The bell is the turning outer shell of a drone motor: it holds the magnets, sits on the shaft and carries the blades.

Heights are from its open lower edge. Twelve arc magnets, 8.33 mm outer radius, 0.6 thick, 4 high and 0.063 g each, are glued in from 0.3 to 4.3. A spacer ring 0.6 high lies on top of them and needs a stop at 4.9. The windings reach up to 4.75 inside. The shaft is 2.03 mm where it is pressed in; its collar's top is at 5.1, and its end at 6.5 should be flush.

Blades are fixed by two M1.6 screws, 5 mm either side of the axis. They pull up with 1.3 N and take 15 mN m at 16,000 rpm. The motor seat just below is 19.6 across, and the bell should not overhang it. Air must get through to the windings. Plan for 500,000 a year.

Neighbouring magnets need an iron path behind them, so the bell is mild steel, and at this volume it is drawn from 0.8 mm sheet as one cup, 18 mm across.

Its inside is skimmed to 8.35 mm radius, which trues the magnets' seat to the shaft and leaves a 0.65 mm wall. Stopping the cut at 4.9 mm leaves a 0.15 mm shoulder for the spacer. At full speed each magnet pushes outward with about 1.4 N, which the wall takes rather than the glue.

Sheet 0.8 mm thick holds little more than two pitches of M1.6. Collars extruded downward from the holes bring the threads to 1.2 mm and the shaft's seat to 1.4. The shaft's collar meets the middle one at 5.1; the outer two stay above the windings.

Four windows let air in. They leave a 4 mm bar for the blade screws and a 1.4 mm spoke across it. Two 1.1 mm holes pierce the bar's ends. Nickel plating keeps off rust.

The part in FreeCAD (millimetres):

```python
"""Rotor bell."""

import math

import FreeCAD as App
import Part
from FreeCAD import Vector

SMALL_LEAD_IN = 0.2
SEAT_DEEP = 4
BELL_D, BELL_H, BELL_GAP, BELL_EDGE_R = 18, 6.5, 0.6, 0.6
BELL_T, BELL_WALL, BELL_INNER_R = 0.8, 0.65, 0.5  # the sheet, and the wall where it is skimmed true for the magnets
SHAFT_HUB_D, SHAFT_HUB_H, BLADE_HUB_D, BLADE_HUB_H = 2.8, 0.6, 2.25, 0.4  # collars, extruded from the metal of their own holes
HUB_MOUTH_R = 0.2
BAR_W, SPOKE_W, WINDOW_R, WINDOW_CORNER_R = 4, 1.4, (3.1, 7.7), 0.7
BLADE_PITCH, MARK_PITCH, MARK_D = 10, 14.6, 1.1
THREAD_D = 1.6
MAGNET_H = 4
CAGE_H = 0.6
STATOR_Z = 5.5
SHEETS, SHEET_T = 8, 0.35
SHAFT_D = 2
BELL_Z = SEAT_DEEP + BELL_GAP
STACK_H = SHEETS * SHEET_T
MAGNET_Z = STATOR_Z + (STACK_H - MAGNET_H) / 2


def windows():
    four = Part.makeCylinder(WINDOW_R[1], BELL_H).cut(Part.makeCylinder(WINDOW_R[0], BELL_H))
    four = four.cut(Part.makeBox(BELL_D, BAR_W, BELL_H, Vector(-BELL_D / 2, -BAR_W / 2, 0)))
    four = four.cut(Part.makeBox(SPOKE_W, BELL_D, BELL_H, Vector(-SPOKE_W / 2, -BELL_D / 2, 0)))
    corners = [e for e in four.Edges if e.BoundBox.ZLength > BELL_H / 2]
    return four.makeFillet(WINDOW_CORNER_R, corners)


BELL_HUBS = ((0, SHAFT_HUB_D, SHAFT_HUB_H, SHAFT_D), *[(side * BLADE_PITCH / 2, BLADE_HUB_D, BLADE_HUB_H, THREAD_D) for side in (-1, 1)])
CAGE_Z = MAGNET_Z + MAGNET_H

r, ceiling, shoulder = BELL_D / 2, BELL_H - BELL_T, CAGE_Z + CAGE_H - BELL_Z
seat = r - BELL_WALL


def corner_arc(x, z, radius):
    """Round the upper outer corner at (x, z) of the profile."""
    cx, cz, mid = x - radius, z - radius, radius * math.sqrt(0.5)
    return Part.Arc(Vector(cx, 0, z), Vector(cx + mid, 0, cz + mid), Vector(x, 0, cz)).toShape()


wall = Part.makePolygon([Vector(x, 0, z) for x, z in (
    (r - BELL_T, ceiling - BELL_INNER_R), (r - BELL_T, shoulder), (seat, shoulder), (seat, SMALL_LEAD_IN),
    (seat + SMALL_LEAD_IN, 0), (r, 0), (r, BELL_H - BELL_EDGE_R))])
roof = Part.makePolygon([Vector(x, 0, z) for x, z in (
    (r - BELL_EDGE_R, BELL_H), (0, BELL_H), (0, ceiling), (r - BELL_T - BELL_INNER_R, ceiling))])
profile = Part.Wire([
    *wall.Edges,
    corner_arc(r, BELL_H, BELL_EDGE_R),
    *roof.Edges,
    corner_arc(r - BELL_T, ceiling, BELL_INNER_R),
])
bell = Part.Face(profile).revolve(Vector(0, 0, 0), Vector(0, 0, 1), 360)

for x, outside, height, hole in BELL_HUBS:
    base = Vector(x, 0, ceiling - height)
    bell = bell.fuse(Part.makeCylinder(outside / 2, height, base))
    bell = bell.cut(Part.makeCylinder(hole / 2, height + BELL_T, base))
bell = bell.removeSplitter()

mouths = [e for e in bell.Edges if abs(e.CenterOfMass.z - BELL_H) < 1e-4 and e.Length < 4 * SHAFT_D]
bell = bell.makeFillet(HUB_MOUTH_R, mouths)

marks = [Part.makeCylinder(MARK_D / 2, BELL_H, Vector(side * MARK_PITCH / 2, 0, 0)) for side in (-1, 1)]
bell = bell.cut(windows())
for mark in marks:
    bell = bell.cut(mark)

result = bell
Part.show(result)
```
